We need the two members that hold the drive wheels under a floor scrubber's steel chassis, 600 a year. Datum: floor under the axle, y forward, z up.

Each hangs from the chassis plate's underside at z=211. At y=0, z=100 a gearmotor's 46.95 pilot enters from inside and an 84 mm bearing flange sits outside; four M5 screws on a 70 circle, at 45°, join them through your part. On the inner face a cross member meets it at y=41–45, down to z=62, and a rib at y=359–363, z=163–211. An anti-tip roller's M8 axle sits at y=−105, z=35, and may see 912 N; the roller, 16 wide, runs against the inner face. A key must pass at y=70, z=175.

The wheel brings 488 N, 46 outboard, and 350 N sideways at the floor. Between y=100 and 360 stay above z=120, clear of the brush deck. It gets wet, and hands can reach its rear end.

Everything that meets this part does so on a flat face, so it is one 4 mm S235 plate, laser cut, welded in and powder coated against the wet.

The 47.2 bore leaves the gearmotor's pilot 0.25 of clearance. The pilot can then centre the bearing housing without the plate fighting it. The M5 holes are 5.5. Powder lies 0.06 to 0.1 thick and would take up to 0.2 of the bore's clearance, and all of the 0.2 round the roller's M8 axle, so both holes are plugged for coating and greased at assembly.

Sideways the plate is weak: at z=145 it is about 147 wide, and 74 N·m would give 189 MPa of 235. It relies on the cross member, so its edges run 11 ahead of that member and 8 below it, which leaves land for the weld. Ahead of the axle the lower edge climbs to z=150 or more, over the deck.

The heel reaches down and back to the roller, with at least 4 mm of metal round the 8.2 hole. 912 N on 8 × 4 mm is 28.5 MPa. The roller's middle lies 10 inboard of the plate's, which bends the heel with 9.1 N·m: across the hole, where 39 mm of width is left, that is 88 MPa of 235. An 18 mm hole lets the key through. The free edges are brushed to a 0.3 break for the sake of hands.

CAD program (CadQuery, mm):

```python
"""Cheek, drawn flat: x runs forward and y up from the floor under the axle; z is the plate's thickness."""

import math
import cadquery as cq

CLEAR = {3: 3.4, 4: 4.5, 5: 5.5, 6: 6.6, 8: 9}  # ISO 273 clearance holes
FOOT_Z = 215
PLATE = 4  # chassis steel
UNDER_Z = FOOT_Z - PLATE


def profile(corners):
    """A flat face through corners (u, v) or (u, v, radius)."""
    outline = cq.Sketch().polygon([c[:2] for c in corners + corners[:1]])
    for u, v, radius in (c for c in corners if len(c) == 3):
        outline = outline.reset().vertices(cq.selectors.NearestToPointSelector((u, v, 0))).fillet(radius)
    return outline.reset()


WHEEL_D = 200
AXLE_Z = WHEEL_D / 2
RIB_Y = 363
RIB_HEIGHT = 48
RIB_Z = UNDER_Z - RIB_HEIGHT
CHEEK_FRONT, CHEEK_Z = 56, 54  # the cheek's edges ahead of and under the axle, which leave land for the cross member's weld
EDGE_BREAK = 0.3  # the cheek's free edges are brushed, as a hand can meet its heel under the skirt
HEEL_AT = (-105, 35)
HEEL_EYE = 11
GEAR_PCD = 70
BEARING = (20, 47, 14)
LINK_Y = 70
LINK_ZS = (135, 175)
PIVOT_HOLE = 8.2


def circle_of(radius, count, start=0):
    return [(radius * math.cos(a), radius * math.sin(a)) for a in (math.radians(start + 360 * k / count) for k in range(count))]


GEAR_HOLES = circle_of(GEAR_PCD / 2, 4, 45)
brushed = True

back, sole = (v - HEEL_EYE for v in HEEL_AT)
cheek = cq.Workplane("XY").placeSketch(
    profile([(-150, UNDER_Z), (-150, 188, 8), (-84, 160, 20), (back, sole, 10), (back + 32, sole, 12), (-36, CHEEK_Z, 20), (CHEEK_FRONT, CHEEK_Z, 10),
             (CHEEK_FRONT, 150, 15), (RIB_Y + 6, RIB_Z - 2, 15), (410, 190, 8), (410, UNDER_Z)])
).extrude(PLATE)
if brushed:
    cheek = cheek.faces("|Z").edges("not >Y").chamfer(EDGE_BREAK)
cheek = (
    cheek
    .pushPoints([HEEL_AT]).circle(PIVOT_HOLE / 2).cutThruAll()
    .pushPoints([(0, AXLE_Z)]).circle((BEARING[1] + 0.2) / 2).cutThruAll()
    .pushPoints([(u, AXLE_Z + v) for u, v in GEAR_HOLES]).circle(CLEAR[5] / 2).cutThruAll()
    .pushPoints([(LINK_Y, LINK_ZS[1])]).circle(18 / 2).cutThruAll()  # the key reaches the upper link's screw
)

result = cheek
```
